A quarter-turn latch holds a cabin door shut, and this is the piece that turns behind the fixed door frame. The passenger must also be able to open the door by it, from inside, without tools.

All positions are from the latch's axis. The spindle ends in an 8 mm square, 4.8 mm long, with an M6 thread in its end. Shut, the piece lies level and bears on the frame's inner face. To open, its outboard end turns down through 90°. The frame's edge is about 48 mm outboard; inboard is open doorway. A flat inductive switch, 30 × 12 mm, is centred 65 mm outboard and 22 mm up. It must sense the piece from within 5 mm.

Closing has to squeeze a rubber seal by its last 3 mm. The seal then pushes on the latch with about 50 N. Hands touch it daily, and it rubs on painted sheet. Two are needed a year.

One flat bar can do both jobs: its outboard end catches the frame and its inboard end is the passenger's handle. It is 160 mm long and 30 mm wide with round ends, so it reaches 32 mm past the frame's edge and gives an 80 mm lever inside. Its upper edge passes 1 mm below the switch.

I cut it by laser from 5 mm stainless 304, which needs no coating where it rubs or is gripped. At the square hole 21.8 mm of width remain. There, 50 N at the 80 mm tip give 4 N m and 44 MPa, far below yield.

The square is 8.2 mm, an easy fit on the spindle. A 12° ramp is ground on the outboard end. The bar swings in sideways, from below, and its round end meets the frame's edge about 7.5 mm short of the tip. A ramp that fell along the bar, down to 2 mm at the tip, would already be 2 + 7.5 × tan 12° = 3.6 mm thick there. It would take up only 1.4 of the 3 mm, and the bar would butt against the edge. So the ramp falls toward the upper outboard corner, at 60° to the bar's length, from 5 mm down to 1.5 mm over 16.5 mm. That takes up 3.5 mm, 0.5 mm more than the seal needs. It thins the upper edge under the switch to between 1.5 and 3.5 mm, but the nearest metal stays 1 mm away. Tumbling takes the burrs off.

The part in CadQuery (millimetres):

```python
"""Latch tongue."""

import math
import cadquery as cq

LATCH_SQUARE = 8
TONGUE_L, TONGUE_W, TONGUE_T, TONGUE_TIP, TONGUE_RAMP = 160, 30, 5, 1.5, 12
TONGUE_LEAD = 60  # from the bar's length to where its round end first meets the frame's edge

tongue = (
    cq.Workplane("XY")
    .slot2D(TONGUE_L, TONGUE_W)  # the inner end is the passenger's handle
    .extrude(TONGUE_T)
    .faces(">Z")
    .workplane(origin=(0, 0, 0))
    .rect(LATCH_SQUARE + 0.2, LATCH_SQUARE + 0.2)
    .cutThruAll()
)

lead = math.radians(TONGUE_LEAD)
corner = (
    (TONGUE_L - TONGUE_W) / 2 + TONGUE_W / 2 * math.cos(lead),
    TONGUE_W / 2 * math.sin(lead),
    TONGUE_TIP,
)
ramp = (
    cq.Workplane("XY", origin=corner)
    .transformed(rotate=(0, 0, TONGUE_LEAD))
    .transformed(rotate=(0, TONGUE_RAMP, 0))
    .rect(2 * TONGUE_L, 2 * TONGUE_L)
    .extrude(TONGUE_T)
)
tongue = tongue.cut(ramp)  # the ramp falls toward the leading corner, and draws the door onto its seal

result = tongue
```
